- Protects the front edge of a quadcopter's lowest plate when the craft, 0.86 kg with battery, noses into concrete.
- Datum: the midplane and the line through two 3.2 mm holes in the plate, 13 mm either side.
- The plate is 2 mm thick and 33 mm wide. Its front edge lies 5 mm ahead of the hole line at the middle, 2 mm ahead at 8.3 mm out, and 3.7 mm ahead from 11.5 mm outward. Corners are rounded by 2.5 to 3.5 mm.
- Posts with M3 threads stand on the plate over both holes. Their screws come from below, with heads 5.7 mm across and 1.65 mm high.
- A lightening window in the plate should stay open. Its corners lie 1.5 mm ahead of the hole line at the middle, 3 mm behind it at 8.8 mm out, and 10.5 mm behind it at 5 mm out, rounded by 2 to 6 mm.
- The ground is 7.5 mm below the plate.
- A pilot must be able to replace it. 3,000 a year.

A nose knock should land on something soft that springs back, so this is a TPU moulding shaped as a shallow tray round the plate's front edge.

The floor is 2 mm thick, and the rim rises 2.5 mm from the plate's underside, so it covers the 2 mm edge and 0.5 mm more. With 0.2 mm of play to the plate, the rim is 1.4 mm thick. It follows the plate's outline and ends 4 mm behind the hole line, just far enough to wrap both front corners.

The posts' own screws hold it, so it needs no extra fasteners. Their heads sit in 6.2 mm recesses with only 0.8 mm of TPU between them and the plate; less soft material under a head means less to creep and slacken the screw. The heads still stand about 0.45 mm below the floor. The plate's window is repeated in the floor to keep it open.

The part in CadQuery (millimetres):

```python
"""Bumper. z = 0 at the bottom plate's underside; x = 0 is the midplane, the hole line lies at y = -64, and the nose points to -y."""

import math
import cadquery as cq

M3_HOLE = 3.2
BODY_HALF = 16.5
NOSE_POST = (13, -64)
NOSE = [(0, -69, 3), (8.3, -66, 2.5), (11.5, -67.7, 2.5), (BODY_HALF, -67.7, 3.5)]
NOSE_WINDOW = [(0, -65.5, 3), (8.8, -61, 2), (5, -53.5, 6)]
HEAD_ROOM = 6.2
RIM_PLAY = 0.2
BUMPER_WALL, BUMPER_FLOOR, BUMPER_RIM, BUMPER_SEAT, BUMPER_BACK = 1.6, 2, 2.5, 0.8, -60


def outline(corners, z=0):
    """A closed wire of straight sides; each corner is (x, y, radius)."""
    spots, bends = [cq.Vector(c[0], c[1]) for c in corners], []
    for k, here in enumerate(spots):
        back, on = (spots[k - 1] - here).normalized(), (spots[(k + 1) % len(spots)] - here).normalized()
        half, radius = back.getAngle(on) / 2, corners[k][2]
        run = radius / math.tan(half)
        crown = here + (back + on).normalized() * (radius / math.sin(half) - radius) if radius else None
        bends.append((here + back * run, crown, here + on * run))
    last = bends[-1][2]
    wire = cq.Workplane("XY", origin=(0, 0, z)).moveTo(last.x, last.y)
    for start, crown, end in bends:
        if (start - last).Length > 1e-6:
            wire = wire.lineTo(start.x, start.y)
        if crown is not None:
            wire = wire.threePointArc((crown.x, crown.y), (end.x, end.y))
        last = end
    return wire.close()


def both_sides(half):
    """The corners of one side, closed by their mirror image in x."""
    return half + [(-x, y, r) for x, y, r in half[::-1] if x]


def widened(corners, by):
    """An anticlockwise run of corners, moved outward; its two ends move square to it."""
    spots, out = [cq.Vector(c[0], c[1]) for c in corners], []
    ways = [(b - a).normalized() for a, b in zip(spots, spots[1:])]
    for here, corner, before, after in zip(spots, corners, ways[:1] + ways, ways + ways[-1:]):
        n, m = cq.Vector(before.y, -before.x), cq.Vector(after.y, -after.x)
        moved = here + (n + m) * (by / (1 + n.dot(m)))
        out.append((moved.x, moved.y, corner[2] and corner[2] + math.copysign(by, before.cross(after).z)))
    return out


def pair(x, y):
    return [(x, y), (-x, y)]


right = NOSE + [(BODY_HALF, BUMPER_BACK, 0)]
front = [(-x, y, r) for x, y, r in right[:0:-1]] + right

bumper = (
    outline(widened(front, BUMPER_WALL), -BUMPER_FLOOR)
    .extrude(BUMPER_FLOOR + BUMPER_RIM)
    .edges("|Z").edges(">Y").fillet(1)
)
bumper = bumper.cut(outline(widened(front, RIM_PLAY)).extrude(BUMPER_RIM))
bumper = bumper.cut(outline(both_sides(NOSE_WINDOW)).extrude(-BUMPER_FLOOR))

posts = cq.Workplane("XY").pushPoints(pair(*NOSE_POST)).circle(M3_HOLE / 2).extrude(-BUMPER_FLOOR)
heads = (
    cq.Workplane("XY", origin=(0, 0, -BUMPER_SEAT))
    .pushPoints(pair(*NOSE_POST))
    .circle(HEAD_ROOM / 2)
    .extrude(-BUMPER_FLOOR)
)
result = bumper.cut(posts).cut(heads)
```
